Metal dust must stay out of the spindle bearings of a balancing machine, and their grease must stay in. This part closes the belt end of the bearing housing and holds the shaft seal.

From the housing's end face, outward:

- The housing is cast iron with a bore of 85 mm, and may be tapped. The bearing lies 20 mm inside and is held by other parts; it must not be touched.
- A lock nut of 65 mm ends 6 mm inside the face.
- Six screw heads, 13 mm across, stand on the face on a 140 mm circle.
- The shaft is 40 mm across here and turns at up to 1,098 r/min. The seal is 40 x 62 x 7 mm and must run true to it.
- The belt pulley begins 26 mm out.
- The seal must be replaceable.

Make 30 a year, for 5 to 35 °C.

A seal lasts only if it is concentric with the shaft, so the cap centres itself in the housing's bore. Its spigot measures 84.95 mm, 0.05 mm less than the bore, and is 3 mm long. That ends 17 mm short of the bearing and 3 mm short of the lock nut. The spigot is hollowed to 76 mm.

The seal is pressed in from outside, into a 62 mm seat 7 mm deep, against a web 5 mm thick. The web's 46 mm hole leaves 3 mm round the shaft. Web and seat make the cap 12 mm thick, so 14 mm remains to the pulley.

The flange is 118 mm across and clears the housing's screw heads by 4.5 mm. Four M6 screws on a 102 mm circle hold it, with their heads sunk 6 mm. With the pulley off, taking them out frees the cap for a new seal.

The cap is turned from C45, with seal seat and spigot concentric.

The part in build123d (millimetres):

```python
"""Rear cap."""

import math
from build123d import *

CLEAR = {3: 3.4, 4: 4.5, 5: 5.5, 6: 6.6, 8: 9, 10: 11, 12: 13.5, 16: 17.5, 20: 22}  # clearance holes, ISO 273
BEARING_6209 = (45, 85, 19)
CAP_D, CAP_T, CAP_PCD, CAP_SPIGOT = 118, 12, 102, 3
REAR_SEAL = (40, 62, 7)


def circle_of(pcd, count, z=0, start=0):
    return [(pcd / 2 * math.cos(a), pcd / 2 * math.sin(a), z) for a in (math.radians(start + 360 * k / count) for k in range(count))]


def turned(profile, mode=Mode.ADD, corner=chamfer):
    """Revolves a closed profile of (diameter, z) about z; a third size breaks that corner."""
    with BuildSketch(Plane.XZ) as half:
        with BuildLine():
            Polyline([(p[0] / 2, p[1]) for p in profile], close=True)
        make_face()
        for d, z, size in (p for p in profile if len(p) == 3 and p[2]):
            corner(half.vertices().sort_by_distance((d / 2, z, 0))[0], size)
    revolve(half.sketch, Axis.Z, mode=mode)


def bearing_cap(seal):
    bore, outside, width = seal
    spigot = BEARING_6209[1] - 0.05
    turned([(76, -CAP_SPIGOT), (spigot, -CAP_SPIGOT, 0.5), (spigot, 0), (CAP_D, 0), (CAP_D, CAP_T, 0.5), (outside, CAP_T, 0.8), (outside, CAP_T - width),
            (bore + 6, CAP_T - width), (bore + 6, 0), (76, 0)])
    with Locations(*circle_of(CAP_PCD, 4, CAP_T, 45)):
        CounterBoreHole(CLEAR[6] / 2, 5.5, CAP_T / 2)


with BuildPart() as cap:
    bearing_cap(REAR_SEAL)

result = cap.part
```
